Two level steel tubes cross the front of a children's stepping trainer, one above the other. Each is 30 mm fore and aft and 35 mm high, and their centres are 102 mm apart. The seat's beam is welded to the back of the lower one, at the middle of the machine.

A lowered child of 50 kg twists that lower tube with up to 330 N m. I want a piece between the two tubes, at the middle, that brings the upper one in to share this. If it took the whole moment as a couple, the upper tube would push with 3.2 kN fore and aft.

The piece is welded in before the frame is powder-coated, and 300 are needed a year.

The tubes' centres are 102 mm apart and each is 35 high, so the gap is 67 mm. I fill it with a short length of the same section as its neighbours, 30 × 35 mm with a 2 mm wall, in S235. Its front and back then lie flush with theirs.

The upper tube's 3.2 kN acts 84.5 mm above the lower weld, which makes about 270 N m. The section modulus is about 2,080 mm³, so the foot sees some 130 MPa at most. A flat plate set across the machine would be weak in just this direction.

Welded all round, the piece would be a sealed box. A 4 mm hole at half height, in one side wall, lets the hot air out while the last seam is closed. A saw cut and one drilled hole finish it.

CAD program (CadQuery, mm):

```python
"""Hoop spacer."""

import cadquery as cq

TUBE_WALL = 2
TUBE_R = 4
VENT_D = 4
HOOP_W = 30
HOOP_H = 35
HOOP_Z = (371, 473)


def rounded_bar(width, height, radius, length):
    return (
        cq.Workplane("XY")
        .rect(width, height)
        .extrude(length)
        .edges("|Z")
        .fillet(radius)
    )


def box_section(width, height, wall, radius, length):
    bore = rounded_bar(width - 2 * wall, height - 2 * wall, radius - wall, length)
    return rounded_bar(width, height, radius, length).cut(bore)


HOOP_GAP = HOOP_Z[1] - HOOP_Z[0] - HOOP_H


def make_hoop_spacer():
    spacer = box_section(HOOP_W, HOOP_H, TUBE_WALL, TUBE_R, HOOP_GAP)
    vent = (
        cq.Workplane("XZ", origin=(0, 0, HOOP_GAP / 2))
        .circle(VENT_D / 2)
        .extrude(-HOOP_H)
    )
    return spacer.cut(vent)  # weld vent


result = make_hoop_spacer()
```
